The elbow of a robot arm that carries 7 kg turns on axis J3 and carries the next joint, J4, whose axis crosses J3 squarely, 25 mm above it; 1,500 a year are needed. With y along J3 from the arm's middle and x along J4, it hangs between cheeks at y ±73 mm and takes the J3 reducer's output at y −53.5 (72 mm pilot, eight M6 on 44 mm, housing 86 mm across), a 60 × 78 × 10 mm bearing from y 58, and J4's reducer at x 58 (74 mm body, 95 mm flange, twelve M3 on 84 mm), whose motor unit, 74 × 101 mm, enters from behind. A cover on four M4 closes the rear, with an M4 earth screw under it. A 16 mm stop finger on the far cheek sweeps 261° at 51 mm radius and reaches in to y 61; J3's drive peaks at 137 N m.

Two crossing reducers must sit inside one stiff shell, which calls for a cored casting: A356, sand cast, treated to T6 and milled from four sides. Walls are about 5 mm.

The body is 140 mm wide, 3 mm clear of each cheek. The wall on J3's output is 9.5 mm thick, and 8 mm under the screw heads. Eight M6 at 10 N m clamp with about 8.3 kN each and hold 8 × 8.3 × 0.15 × 22 = 219 N m by friction, against 137. A 10 mm hole reamed with that pilot is the datum for boring the bearing seat on the other side.

J4's reducer bolts to a 9 mm bulkhead. The rear window, 82 × 110 mm, lets its motor unit through. The stop finger runs in a curved track 17 mm wide and 10 mm deep, with 5 mm of metal left behind it.

The model, in CadQuery:

```python
"""Elbow."""

import math
import cadquery as cq

J3_BACK, J3_UP = 75, 326.5  # from J2, across and along the upper arm's cheeks: 335 apart
J4_OFFSET = 25
J3_RANGE = (-70, 190)
J3_OVERTRAVEL = 0.5  # from the end of a range until its buffer is touched
SWEEP = round(math.degrees(math.atan2(J3_BACK, J3_UP)))  # the line from J2 to J3 lies so far behind the cheeks
J3_POSE = -SWEEP
WALL = 5  # of castings
DRAFT = math.tan(math.radians(1.5))
LEAD = 0.5  # chamfer at the mouth of a seat
PRESS = 0.04
DATUM = 10  # a hole that is reamed with an inner link's pilot; the bearing seat on the other side is bored true to it within 0.01
ZERO_NOTCH = (4, 6)  # width and depth; at a joint's zero a gauge pin lies in the notches or reamed holes of both links
M6_CLEAR, M6_SINK = 6.6, 11

# reducers
J3_FT, J3_BODY, J3_OUTZ, J3_OUTD, J3_OPCD, J3_ON = 9, 86, 37.5, 72, 44, 8
J4_OD, J4_PCD, J4_N, J4_BACK = 95, 84, 12, 74
J3_PIN, J4_PIN = 4, 3
CLOCK_PIN = 4  # how far a clocking pin reaches into its link
PILOT = 3  # how deep a reducer's output sits in its link

STOP_RADIUS, STOP_SLEEVE, STOP_DEPTH = 51, 16, 10
STOP_PLAY = 0.5  # round a sleeve in its track

CHEEK_SEAT = 82
J3_BEARING = (60, 78, 10)
J3_ZERO = (STOP_RADIUS, 17, 5)  # radius, angle on the elbow and diameter of the gauge pin's holes
ELBOW_R, ELBOW_W, ELBOW_REAR = 69, 70, -62
NOSE_R, NOSE_X = 59.5, 73
ELBOW_SIDE = [(0, 0, ELBOW_R), (-55, 42, 15), (-55, -54.5, 15)]
J3_FACE = -CHEEK_SEAT - J3_FT + J3_OUTZ  # y of the reducer's output face
J3_WALL = J3_FACE + 8
J3_BEARING_Y = 58  # its inner face
J4_SEAT, J4_DECK = 58, 49  # front and back of the bulkhead
J4_AT = (0, J4_OFFSET)
ELBOW_SCREWS = [(-46, -44), (-46, 20), (46, -44), (46, 20)]
ELBOW_EARTH = (0, 57)  # on the rear face, under the cover


def polar(u, v, r, angle):
    return u + r * math.cos(angle), v + r * math.sin(angle)


def grown(circles, by):
    return [(u, v, r + by) for u, v, r in circles]


def outline(circles, y):
    """An outline across Y as a band round circles (x, z, radius), anticlockwise."""
    normals = [
        math.atan2(b[1] - a[1], b[0] - a[0]) - math.acos((a[2] - b[2]) / math.dist(a[:2], b[:2]))
        for a, b in zip(circles, circles[1:] + circles[:1])
    ]
    band = cq.Workplane("XZ", origin=(0, y, 0))
    for k, circle in enumerate(circles):
        start = normals[k - 1]
        turn = (normals[k] - start) % math.tau
        first = polar(*circle, start)
        band = band.lineTo(*first) if k else band.moveTo(*first)
        band = band.threePointArc(polar(*circle, start + turn / 2), polar(*circle, start + turn))
    return band.close().val()


def drafted(circles, depth, edge):
    """The half of a body on the -Y side of the parting at y = 0, with draft and its edge rounded."""
    wires = [outline(circles, 0), outline(grown(circles, -DRAFT * depth), -depth)]
    return cq.Workplane(obj=cq.Solid.makeLoft(wires, True)).faces("<Y").edges().fillet(edge)


def block(x0, x1, y0, y1, z0, z1):
    return cq.Workplane("XY").box(x1 - x0, y1 - y0, z1 - z0, centered=False).translate((x0, y0, z0))


def rod(d, start, end):
    """A cylinder along Y."""
    return cq.Workplane("XZ", origin=(0, end, 0)).circle(d / 2).extrude(end - start)


def turned(profile, way, spot):
    """A closed profile of (radius, level), revolved about the axis through the spot."""
    if way == "X":
        work = cq.Workplane("YX", origin=(0, spot[0], spot[1]))
    else:
        work = cq.Workplane("XY", origin=(spot[0], 0, spot[1]))
    return work.polyline(profile).close().revolve(360, (0, 0, 0), (0, 1, 0))


def seat(way, level, into, spot, d, depth):
    """A round recess with a lead-in; into is the direction of boring, 1 or -1."""
    r, floor = d / 2, level + into * depth
    return turned([(0, level), (r + LEAD, level), (r, level + into * LEAD), (r, floor), (0, floor)], way, spot)


def reamed(way, level, into, spot, d, depth):
    """A blind reamed hole, drilled deeper."""
    drill = d / 2 - 0.1
    deep = depth + 1.5
    steps = [(0, 0), (d / 2, 0), (d / 2, depth), (drill, depth), (drill, deep),
             (0, deep + drill * math.tan(math.radians(20)))]
    return turned([(r, level + into * z) for r, z in steps], way, spot)


def stop_track():
    """A curved groove in which the stop's finger runs; its sleeve meets the groove's ends after the overtravel."""
    beyond = J3_OVERTRAVEL - math.degrees(STOP_PLAY / STOP_RADIUS)
    start = math.radians(J3_POSE - 90 - J3_RANGE[1] - beyond)
    end = math.radians(J3_POSE - 90 - J3_RANGE[0] + beyond)
    middle, half = (start + end) / 2, STOP_SLEEVE / 2 + STOP_PLAY
    outer, inner = STOP_RADIUS + half, STOP_RADIUS - half
    return (
        cq.Workplane("XZ", origin=(0, ELBOW_W, 0))
        .moveTo(*polar(0, 0, outer, start))
        .threePointArc(polar(0, 0, outer, middle), polar(0, 0, outer, end))
        .threePointArc(polar(*polar(0, 0, STOP_RADIUS, end), half, end + math.pi / 2), polar(0, 0, inner, end))
        .threePointArc(polar(0, 0, inner, middle), polar(0, 0, inner, start))
        .threePointArc(polar(*polar(0, 0, STOP_RADIUS, start), half, start - math.pi / 2), polar(0, 0, outer, start))
        .close()
        .extrude(STOP_DEPTH)
    )


def elbow_skin():
    profile = (
        cq.Sketch()
        .polygon([(-70, 0), (NOSE_X, 0), (NOSE_X, NOSE_R), (-36, NOSE_R), (-70, NOSE_R - 14), (-70, 0)])
        .vertices(cq.selectors.NearestToPointSelector((-36, NOSE_R, 0)))
        .fillet(50)
    )
    nose = cq.Workplane("XY", origin=(0, 0, J4_OFFSET)).placeSketch(profile).revolve(360, (0, 0, 0), (1, 0, 0))
    side = drafted(ELBOW_SIDE, ELBOW_W, 6)
    return side.union(side.mirror("XZ")).union(nose).cut(block(-90, ELBOW_REAR, -80, 80, -80, 100))


def elbow_room():
    rear, r = ELBOW_REAR + 10, NOSE_R - WALL
    profile = (
        cq.Sketch()
        .polygon([(rear, 0), (J4_DECK, 0), (J4_DECK, r), (-32, r), (rear, NOSE_R - 14), (rear, 0)])
        .vertices(cq.selectors.NearestToPointSelector((-32, r, 0)))
        .fillet(30)
        .reset()
        .vertices(cq.selectors.NearestToPointSelector((J4_DECK, r, 0)))
        .fillet(4)
        .reset()
    )
    nose = cq.Workplane("XY", origin=(0, 0, J4_OFFSET)).placeSketch(profile).revolve(360, (0, 0, 0), (1, 0, 0))
    inside = grown(ELBOW_SIDE, -WALL - 0.5)
    window = (
        block(ELBOW_REAR - 6, ELBOW_REAR + 16, -41, 41, -58, 52)
        .edges("|X and <Z").fillet(5)
        .edges("|X and >Z").fillet(17)
    )
    return (
        drafted(inside, ELBOW_W - 7, 4)
        .union(drafted(inside, ELBOW_W - STOP_DEPTH - WALL, 4).mirror("XZ"))
        .intersect(block(rear, J4_DECK, -80, 80, -80, 100))
        .union(nose)
        .cut(rod(100, -75, J3_WALL + 1.5))
        .cut(rod(92, J3_BEARING_Y - 5, 75))
        .union(window)
    )


elbow = elbow_skin().cut(elbow_room())

# J3 reducer's output
j3_depth = J3_WALL + 1.5 - J3_FACE
j3_screws = cq.Workplane("XZ", origin=(0, J3_FACE, 0)).polarArray(J3_OPCD / 2, 0, 360, J3_ON)
j3_heads = cq.Workplane("XZ", origin=(0, J3_WALL, 0)).polarArray(J3_OPCD / 2, 0, 360, J3_ON)
elbow = (
    elbow
    .cut(rod(J3_BODY + 4, -ELBOW_W, J3_FACE - PILOT))
    .cut(seat("Y", J3_FACE - PILOT, 1, (0, 0), J3_OUTD, PILOT))
    .cut(j3_screws.circle(M6_CLEAR / 2).extrude(-j3_depth))
    .cut(j3_heads.circle(M6_SINK / 2).extrude(-2))
    .cut(reamed("Y", J3_FACE, 1, polar(0, 0, J3_OPCD / 2, -math.pi / J3_ON), J3_PIN, CLOCK_PIN + 0.5))
    .cut(rod(DATUM, J3_FACE, J3_FACE + j3_depth))
)

# J3 bearing, stop and zero
elbow = (
    elbow
    .cut(seat("Y", ELBOW_W, -1, (0, 0), J3_BEARING[1] - PRESS, ELBOW_W - J3_BEARING_Y))
    .cut(rod(J3_BEARING[1] - 6, J3_BEARING_Y - 5, J3_BEARING_Y))
    .cut(stop_track())
    .cut(reamed("Y", ELBOW_W, -1, polar(0, 0, J3_ZERO[0], math.radians(J3_ZERO[1])), J3_ZERO[2], 6))
)

# J4 reducer's seat and zero notch
j4_well = cq.Workplane("YZ", origin=(J4_SEAT, *J4_AT)).circle(J4_OD / 2 + 1).extrude(NOSE_X - J4_SEAT)
j4_screws = (
    cq.Workplane("YZ", origin=(J4_DECK, *J4_AT))
    .polarArray(J4_PCD / 2, 0, 360, J4_N)
    .circle(3 / 2)
    .extrude(J4_SEAT - J4_DECK)
)
notch = (
    cq.Workplane("YZ", origin=(NOSE_X - ZERO_NOTCH[1], 0, J4_OFFSET + NOSE_R + 3))
    .slot2D(6 + ZERO_NOTCH[0], ZERO_NOTCH[0], 90)
    .extrude(ZERO_NOTCH[1])
)
elbow = (
    elbow
    .cut(j4_well)
    .cut(seat("X", J4_SEAT, -1, J4_AT, J4_BACK, J4_SEAT - J4_DECK))
    .cut(j4_screws)
    .cut(reamed("X", J4_SEAT, -1, polar(*J4_AT, J4_PCD / 2, math.radians(90 + 180 / J4_N)), J4_PIN, CLOCK_PIN + 0.5))
    .cut(notch)
)

# cover's screws and earth
elbow = elbow.cut(
    cq.Workplane("YZ", origin=(ELBOW_REAR, 0, 0))
    .pushPoints([*ELBOW_SCREWS, ELBOW_EARTH])
    .circle(4 / 2)
    .extrude(10)
)

result = elbow
```
